A generator's control panel is bolted between the two front uprights of a welded tube frame. Each of its four corners needs a fixing point on the nearest upright.

- The upright is mild steel tube, 25 mm across. All sizes run from its axis.
- The bolt's axis lies 28.5 mm to the side. The face that the panel clamps against lies 10 mm behind the axis and looks forward.
- The panel's plastic boss is 20 mm across. An M6 bolt comes through it from the front, and nobody can reach behind to hold anything.
- Load: 60 N straight forward at the bolt, when someone pulls a stiff plug.
- Used outdoors; coated with the frame.
- Four per generator, 160,000 a year.

At 10 mm behind its axis the tube's surface is reached √(12.5² - 10²) = 7.5 mm before the axis. A flat plate therefore runs straight from the bolt to the tube, 21 mm away, and needs no bend. With 10 mm beyond the bolt for the boss to sit on, the blank is 31 x 22 mm.

It is DC01 sheet, 2 mm thick, welded to the upright along its short edge. The 60 N acts 21 mm from that weld, where the 2 mm corner radii leave 18 mm of straight edge: 60 x 21 / (18 x 2² / 6) = 105 MPa, below the yield of even soft DC01, about 140.

The 7 mm hole lets the bolt through to an M6 weld nut on the rear face, so it goes in from the front alone. At 160,000 a year one press stroke blanks the outline and pierces the hole.

The part in CadQuery (millimetres):

```python
"""Panel lug. The origin lies on the bolt's axis, in the rear face; x runs toward the upright, z forward."""

from math import sqrt
import cadquery as cq

TUBE = 25
FRAME_X = 257.5
FRAME_Y = 215
SHEET = 2
NUT_HOLE = 7
PANEL_Y = -206
HOUSING_BOLTS = [(-229, 316), (-229, 187), (229, 316), (229, 233)]


def meets_tube(offset_from_axis):
    """How far before a tube's axis a face that passes it at this offset touches it."""
    return sqrt((TUBE / 2) ** 2 - offset_from_axis**2)


reach = FRAME_X - meets_tube(FRAME_Y + PANEL_Y + 1) - HOUSING_BOLTS[-1][0]

result = (
    cq.Workplane("XY")
    .center((reach - 10) / 2, 0)
    .rect(reach + 10, 22)
    .extrude(SHEET)
    .edges("|Z")
    .fillet(2)
    .faces(">Z")
    .workplane(origin=(0, 0, 0))
    .hole(NUT_HOLE)
)
```
